A small hand lever leads the round drive belt off a sewing table's flywheel, and a spring brings it back. Datum: the pivot axis (Z) at its seat face; at rest the belt runs roughly along Z through X -5, Y 22.

- Pivot: shoulder screw, 8 mm diameter, 16 mm under its 13 mm head.
- Belt 5 to 6 mm. Its centre must move at least 10.5 mm towards -X to leave the rim.
- A fixed 4 mm stop pin stands at Y -11.5, up to Z 14, and limits the lever both ways.
- The return spring surrounds the axis from Z 0 to 8, with 13.8 mm inside diameter. Its free leg pushes a 4 mm spring pin, 12 mm long, carried by the lever at Y 11.5.
- Worked by a finger, indoors.
- 20,000 a year.

I need an eye for the belt, a grip for the finger and a stop, all round one pivot. A grey-iron casting joins them: a 32 mm disc with two rings of 5 mm round bar on its edge. The belt's eye is 11 mm wide inside, and the finger loop 13 mm.

Turning 50 degrees moves the eye 15 mm sideways. A 5 mm belt can lag 3 mm in the eye, so it still moves 12 mm and clears the rim. An arc slot 5 mm wide in the disc runs over the stop pin and ends the travel both ways, with no extra part.

Below the disc, a 12 mm hub passes through the spring and stands on the seat. Disc and hub together are 15.8 mm high, so the screw's head leaves 0.2 mm of play. The bore is reamed to 8.1 mm. Both ends are faced, and the spring pin's hole is drilled 4 mm for a press fit.

The model, in FreeCAD:

```python
"""Belt shifter."""

from math import cos, degrees, radians, sin
import FreeCAD as App
import Part
from FreeCAD import Vector

STOCK = 1.5
SHIFTER_X, SHIFTER_HUB, SHIFTER_R, SHIFTER_Z, SHIFTER_BORE = 5, 12, 16, (10, 15.8), 8
SHIFTER_EYE, SHIFTER_LOOP, SHIFTER_THROW = (22, 8), (25, 6, 9), 50
PEG_D = 4
PEG_R = 11.5


def polar(r, angle):
    return Vector(r * cos(radians(angle)), r * sin(radians(angle)), 0)


def turned(profile):
    """A solid of revolution about Z through (radius, z)."""
    points = [Vector(r, 0, z) for r, z in profile]
    face = Part.Face(Part.makePolygon(points + points[:1]))
    return face.revolve(Vector(0, 0, 0), Vector(0, 0, 1), 360)


SHIFTER_MID = sum(SHIFTER_Z) / 2
SHIFTER_SLOT = (-90 - degrees(0.5 / PEG_R), degrees(1 / PEG_R) - SHIFTER_THROW)  # start and sweep of the stop slot

low, top = SHIFTER_Z

# Casting
shifter = turned([
    (0, -STOCK),
    (SHIFTER_HUB / 2 - 0.3, -STOCK),
    (SHIFTER_HUB / 2, low),
    (SHIFTER_R - 0.3, low),
    (SHIFTER_R, SHIFTER_MID),
    (SHIFTER_R - 0.3, top + STOCK),
    (0, top + STOCK),
])
for x, y, r in ((-SHIFTER_X, *SHIFTER_EYE), SHIFTER_LOOP):
    ring = Part.makeTorus(r, 2.5, Vector(x, y, SHIFTER_MID))
    shifter = shifter.fuse(ring)

# Face both ends to length
shifter = shifter.common(Part.makeBox(100, 100, top, Vector(-50, -50, 0)))

# Stop slot
first, last = sum(SHIFTER_SLOT), SHIFTER_SLOT[0]
middle = (first + last) / 2
half = (PEG_D + 1) / 2
inner, outer = PEG_R - half, PEG_R + half
last_tip = polar(PEG_R, last) + polar(half, last + 90)
first_tip = polar(PEG_R, first) + polar(half, first - 90)
outline = Part.Wire([
    Part.Arc(polar(outer, first), polar(outer, middle), polar(outer, last)).toShape(),
    Part.Arc(polar(outer, last), last_tip, polar(inner, last)).toShape(),
    Part.Arc(polar(inner, last), polar(inner, middle), polar(inner, first)).toShape(),
    Part.Arc(polar(inner, first), first_tip, polar(outer, first)).toShape(),
])
slot = Part.Face(outline).extrude(Vector(0, 0, top)).translated(Vector(0, 0, low))
shifter = shifter.cut(slot)

# Bore and peg hole
shifter = shifter.cut(Part.makeCylinder((SHIFTER_BORE + 0.1) / 2, top + 2, Vector(0, 0, -1)))
shifter = shifter.cut(Part.makeCylinder(PEG_D / 2, top + 2, Vector(0, PEG_R, -1)))

result = shifter.removeSplitter()
Part.show(result)
```
